We need the cover for a small robot that drives among people at a meeting table. It hides the electronics, lets warm air out and comes off for repairs. Measure from the table under the axle's middle, x forward, z up, in mm.

- Chassis: walls y ±65, top z 76, front x 53.8. Ahead of that its floor, z 16 to 19, ends in a round nose at x 131.6; M3 screws come up through it at (112.5, ±39).
- Two lugs behind: rear faces x −21.2, threaded M3 along x at y ±45, z 81.5.
- Neck: foot 48 wide, front face x 7, already in place when the cover goes on. A flat lead, 4 mm, is plugged in and runs along the neck's right side up to z 106.
- Wires inside rise to z 90 between x 35 and 75, to z 85 from there to x 115, and to z 75 from there to x 125.
- Wheels begin at y ±73. A phone holder swings above z 114.

Room air, no load but hands. Ten a year.

The cover carries nothing, so stiffness and a clean surface decide: PLA, printed upright with support inside, walls about 2 mm.

The skirt is cut away behind x 54.2 up to z 76.2, where the chassis has its own walls. Ahead of that it reaches down to z 16 round the nose. The deck is at z 101.5, clear of the wires, and slopes down at 24° toward the nose.

A notch with 0.4 mm of play passes the neck. The lead can't be threaded through a hole once plugged in, so its slot is open below and out through the tail, with a flare; the cover simply comes down astride it. Two ribs, 10.5 mm high, flank the neck, and the right one roofs the lead. They top out at z 112, under the phone holder.

Seven slots between the ribs let warm air rise out. Two screws enter from below into inserts, in bosses joined to the nose and gusseted; two enter from behind through pads that lie on the lugs. Two small wedges stand on the slope.

The part in build123d (millimetres):

```python
"""Shell."""

import functools
import math
from build123d import *

FIT = 0.2  # between a print and what lies in it
HOLE_LEAD_IN = 0.3
M3_CLEAR, M3_SINK = 3.4, 6.72  # the countersink of ISO 10642
INSERT_D = 4
MOTOR_S = 42.3
HALF_W = 65
FLOOR_Z, CHASSIS_TOP = 16, 76
CHASSIS_FRONT = 53.8
WALL = 3  # the chassis's floor and walls
FLOOR_TOP = FLOOR_Z + WALL
REAR_INSIDE = -MOTOR_S / 2 - FIT
SHELL_WALL = 2
SHELL_REAR, SHELL_NOSE, DECK_Z = -27.5, 134, 101.5
NOSE_R, NOSE_BOW = 67, 42  # the nose's radius, and its half angle
SHELL_ROWS = [(46, HALF_W, SHELL_NOSE, NOSE_R), (65, 65.2, 132.3, 70), (85, 63.8, 129, 75), (104, 54.6, 124, 74)]  # height, half width, nose, its radius
TAIL_R, BROW_X, BROW_R, SLOPE, EDGE_R = 16, 88.5, 40, 24, 6
RIB_W, RIB_H, RIB_EDGE = 10, 10.5, 2.5
RIB_REAR, RIB_KNEE, RIB_TIP = -12, 39, 71.5
VENTS, VENT_X, VENT_PITCH, VENT_W, VENT_L = 6, 18.4, 8.2, 4.7, 35
FRONT_VENT_X, FRONT_VENT_W, FRONT_VENT_L = 68, 6.5, 37
VENT_EDGE = 0.7
WEDGE_X, WEDGE_L, WEDGE_Y, WEDGE_W, WEDGE_Z = 104, 10, 27, 3.5, 99
SHELL_GAP = 0.4
LEAD_WAY_W, LEAD_WAY_H = 3, 5  # the flat lead's way in under the right rib
LEAD_WAY_FLARE = 3  # it runs out through the tail and is flared below, so that the shell comes down astride the lead
SHELL_SCREWS = [(112.5, side * 39) for side in (-1, 1)]  # from below; no boss passes the wiring as the shell goes on
SHELL_BOSS_D, SHELL_BOSS_H, SHELL_GUSSET = 10.5, 11, 10
TAIL_SCREW_Y = 45
TAIL_SCREW_Z = 81.5
LUG_W = 10
NECK_HALF = 24
FOOT_FRONT = 7


def polar(radius, degrees):
    return radius * math.cos(math.radians(degrees)), radius * math.sin(math.radians(degrees))


BRIDGE_REAR = REAR_INSIDE + FIT


def span(a0, a1, b0, b1, mode=Mode.ADD):
    """A rectangle between limits, in the open sketch."""
    with Locations(((a0 + a1) / 2, (b0 + b1) / 2)):
        Rectangle(abs(a1 - a0), abs(b1 - b0), mode=mode)


def block(x0, x1, y0, y1, z0, z1, mode=Mode.ADD):
    """A box between limits, in the open part."""
    with Locations(((x0 + x1) / 2, (y0 + y1) / 2, (z0 + z1) / 2)):
        Box(abs(x1 - x0), abs(y1 - y0), abs(z1 - z0), mode=mode)


def seat(d, depth=None):
    """A hole with a lead-in, at the open locations."""
    CounterSinkHole(d / 2, d / 2 + HOLE_LEAD_IN, depth, counter_sink_angle=90)


def facing(x, y, z, normal):
    return Plane((x, y, z), z_dir=normal).location


def inverted(places, z):
    return [Location((x, y, z), (180, 0, 0)) for x, y in places]


def rearward(x):
    """The places of the shell's two tail screws."""
    return [facing(x, side * TAIL_SCREW_Y, TAIL_SCREW_Z, (-1, 0, 0)) for side in (-1, 1)]


def plan(z, half=HALF_W, tip=SHELL_NOSE, radius=NOSE_R, inset=0.0):
    """The cover's outline at a height: straight sides, round corners and a bowed nose."""
    half, nose = half - inset, radius - inset
    centre, rear = tip - radius, SHELL_REAR - TAIL_R
    corner = (half - polar(nose, NOSE_BOW)[1]) / (1 - polar(1, NOSE_BOW)[1])
    x = centre + polar(nose - corner, NOSE_BOW)[0]
    bow_x, bow_y = polar(nose, NOSE_BOW)
    with BuildSketch(Plane.XY.offset(z)) as outline:
        with BuildLine():
            Polyline((x, -half), (rear, -half), (rear, half), (x, half))
            RadiusArc((x, half), (centre + bow_x, bow_y), corner)
            RadiusArc((centre + bow_x, bow_y), (centre + bow_x, -bow_y), nose)
            RadiusArc((centre + bow_x, -bow_y), (x, -half), corner)
        make_face()
    return outline.sketch


@functools.cache
def shell_body():
    """The shell as a solid that reaches down to the table."""
    front, waist = SHELL_NOSE + EDGE_R, SHELL_ROWS[0][0]
    with BuildPart() as body:
        loft([plan(*row) for row in SHELL_ROWS])
        with BuildSketch(Plane.XZ) as side:
            Polygon((SHELL_REAR, 0), (front, 0), (front, DECK_Z - (front - BROW_X) * math.tan(math.radians(SLOPE))), (BROW_X, DECK_Z), (SHELL_REAR, DECK_Z), align=None)
            fillet(side.vertices().group_by(Axis.Y)[-1].sort_by(Axis.X)[0], TAIL_R)
            fillet(side.vertices().group_by(Axis.Y)[-1].sort_by(Axis.X)[-1], BROW_R)
        extrude(amount=2 * HALF_W, both=True, mode=Mode.INTERSECT)
        flanks = [e for f in body.faces().filter_by(GeomType.BSPLINE) for e in f.edges()]
        fillet([e for e in flanks if flanks.count(e) == 1 and e.center().Z > waist + 1], EDGE_R)
        extrude(plan(0), amount=waist, dir=(0, 0, 1))
    return body.part


def rib(side):
    inner = NECK_HALF + SHELL_GAP
    run = RIB_TIP - RIB_KNEE
    radius = (run ** 2 + RIB_H ** 2) / (2 * RIB_H)
    low = DECK_Z - RIB_H
    tip = RIB_KNEE + math.sqrt(radius ** 2 - (radius - 2 * RIB_H) ** 2)
    with BuildPart() as part:
        with BuildSketch(Plane.XZ.offset(-side * inner)):
            with BuildLine():
                Polyline((tip, low), (RIB_REAR, low), (RIB_REAR, DECK_Z + RIB_H), (RIB_KNEE, DECK_Z + RIB_H))
                RadiusArc((RIB_KNEE, DECK_Z + RIB_H), (tip, low), radius)
            make_face()
        extrude(amount=-side * RIB_W)
        outer = part.faces().sort_by(Axis.Y)[-1 if side > 0 else 0]
        fillet([e for e in outer.edges() if e.center().Z > DECK_Z + 1], RIB_EDGE)
    return part.part


def shell_boss(x, y):
    """A screw boss, joined to the nose over its whole width and gusseted above."""
    outward = Plane((x, y, FLOOR_TOP), x_dir=(x - SHELL_NOSE + NOSE_R, y, 0), z_dir=(0, 0, 1))
    near, far = SHELL_BOSS_D / 2 - SHELL_WALL, SHELL_BOSS_D / 2 + SHELL_WALL / 2
    with BuildPart() as boss:
        with BuildSketch(outward):
            Circle(SHELL_BOSS_D / 2)
            span(0, far, -SHELL_BOSS_D / 2, SHELL_BOSS_D / 2)
        extrude(amount=SHELL_BOSS_H)
        with BuildSketch(Plane(outward.location * Plane.XZ.location)):
            Polygon((near, SHELL_BOSS_H), (far, SHELL_BOSS_H), (far, SHELL_BOSS_H + SHELL_GUSSET), align=None)
        extrude(amount=SHELL_BOSS_D / 2, both=True)
    return boss.part


notch = NECK_HALF + SHELL_GAP
room = scale(shell_body(), 1 - SHELL_WALL / HALF_W, about=(SHELL_NOSE - NOSE_R, 0, DECK_Z - HALF_W))
with BuildPart() as shell:
    add(shell_body())
    add([rib(-1), rib(1)])
    for side in (-1, 1):
        block(WEDGE_X - WEDGE_L, WEDGE_X, side * (WEDGE_Y - WEDGE_W / 2), side * (WEDGE_Y + WEDGE_W / 2), WEDGE_Z - WEDGE_L, WEDGE_Z)
    add(room, mode=Mode.SUBTRACT)
    split(bisect_by=Plane.XY.offset(FLOOR_Z))
    with BuildSketch(Plane.XZ):  # the skirt is cut away round the chassis
        span(2 * SHELL_REAR, CHASSIS_FRONT + SHELL_GAP, 0, CHASSIS_TOP + FIT)
    extrude(amount=2 * HALF_W, both=True, mode=Mode.SUBTRACT)
    with BuildSketch(Plane.XY.offset(CHASSIS_TOP)):  # the neck's notch and the vents
        span(2 * SHELL_REAR, FOOT_FRONT + SHELL_GAP, -notch, notch)
        with Locations(*[(VENT_X + k * VENT_PITCH, 0) for k in range(VENTS)]):
            SlotOverall(VENT_L, VENT_W, rotation=90)
        with Locations((FRONT_VENT_X, 0)):
            SlotOverall(FRONT_VENT_L, FRONT_VENT_W, rotation=90)
    extrude(amount=DECK_Z, mode=Mode.SUBTRACT)
    deck = shell.faces().filter_by(Plane.XY).filter_by_position(Axis.Z, DECK_Z - FIT, DECK_Z + FIT).sort_by(SortBy.AREA)[-1]
    chamfer([edge for vent in deck.inner_wires() for edge in vent.edges()], VENT_EDGE)
    with BuildSketch(Plane.YZ.offset(FOOT_FRONT + SHELL_GAP)):  # the flat lead's slot, along the whole notch
        flank, roof = -notch - LEAD_WAY_W, DECK_Z + LEAD_WAY_H
        Polygon((0, CHASSIS_TOP), (0, roof), (flank, roof), (flank, CHASSIS_TOP + LEAD_WAY_FLARE), (flank - LEAD_WAY_FLARE, CHASSIS_TOP), align=None)
    extrude(amount=2 * SHELL_REAR, mode=Mode.SUBTRACT)
    add([shell_boss(x, y) for x, y in SHELL_SCREWS])
    with Locations(*inverted(SHELL_SCREWS, FLOOR_TOP)):
        seat(INSERT_D, SHELL_BOSS_H)
    for side in (-1, 1):  # pads that lie against the two lugs
        block(SHELL_REAR + SHELL_WALL, BRIDGE_REAR, side * TAIL_SCREW_Y - LUG_W / 2, side * TAIL_SCREW_Y + LUG_W / 2, CHASSIS_TOP + FIT, TAIL_SCREW_Z + LUG_W / 2)
    with Locations(*rearward(SHELL_REAR)):
        CounterSinkHole(M3_CLEAR / 2, M3_SINK / 2, BRIDGE_REAR - SHELL_REAR, counter_sink_angle=90)

result = shell.part
```
